Inside a robot's base, a cable bundle 19 mm thick comes in from behind and rises along the vertical axis into a fixed pipe, which leads it up to the turning turret. Above this part it twists by 170° each way; below, it must stay still. The part holds the bundle at the start of its free length.

- Datum: the vertical axis, x forward, heights from the floor.
- The bundle is tied 115 mm up, its centre within 5 mm of the axis.
- Fixing: a milled face at height 22 mm, looking down, with M5 threads at x = 104 and x = 120.
- A cover plate's upper side lies at height 9 mm; screw heads are 5 mm high.
- A motor fills the space from 32 mm behind the axis backward.
- A fitter may pull the tied bundle with 100 N.
- The tie must not slide along or off.
- Dry, closed room; 1,500 a year.

An L does the job: a foot under the milled face, and an upright in front of the axis, away from the motor. It is cut from 5 mm S235 by laser, bent once and zinc-plated.

The upright's near face stands at x = 14 mm, so a 19 mm bundle lies against it with its centre 4.5 mm from the axis. Two slots, 6 by 10 mm, leave a 10 mm bridge at height 115 mm. The tie goes through both and round the bridge, and so cannot slip up or off.

A 100 N pull along the bundle acts about 100 mm from the first screw: 10 N m on the 30.5 by 5 mm left beside its hole, or about 80 MPa. S235 bears that easily.

The foot's underside is at 17 mm, so the screw heads end at 12 mm, 3 mm above the cover plate. The inner bend radius equals the thickness.

The part in CadQuery (millimetres):

```python
"""Cable stay."""

import cadquery as cq

CLEARANCE = {3: 3.4, 4: 4.5, 5: 5.5, 6: 6.6, 8: 9, 10: 11, 12: 13.5, 16: 18}

RUNG = 10


def tie_slots(u, v, width, level, depth):
    """In a plate, the tie goes through two slots and round the bridge between them."""
    return (
        cq.Workplane("YZ", origin=(level, u, v))
        .rarray(RUNG + width, 1, 2, 1)
        .rect(width, 10)
        .extrude(depth)
        .edges("|X")
        .fillet(1.5)
    )


STAY_SEAT = 22
STAY_THICK = 5
STAY_SCREWS = [(104, 0), (120, 0)]
STAY_WIDTH, STAY_X, STAY_END, STAY_TOP, STAY_TIE = 36, 14, 128, 135, 115

low = STAY_SEAT - STAY_THICK
stay = (
    cq.Workplane("XZ")
    .polyline([
        (STAY_END, low),
        (STAY_END, STAY_SEAT),
        (STAY_X + STAY_THICK, STAY_SEAT),
        (STAY_X + STAY_THICK, STAY_TOP),
        (STAY_X, STAY_TOP),
        (STAY_X, low),
    ])
    .close()
    .extrude(STAY_WIDTH / 2, both=True)
)
stay = stay.edges("<X and <Z").fillet(2 * STAY_THICK)
stay = stay.edges(cq.selectors.NearestToPointSelector((STAY_X + STAY_THICK, 0, STAY_SEAT))).fillet(STAY_THICK)

screw_holes = (
    cq.Workplane("XY", origin=(0, 0, low))
    .pushPoints(STAY_SCREWS)
    .circle(CLEARANCE[5] / 2)
    .extrude(STAY_THICK)
)
stay = stay.cut(screw_holes).cut(tie_slots(0, STAY_TIE, 6, STAY_X, STAY_THICK))

result = stay
```
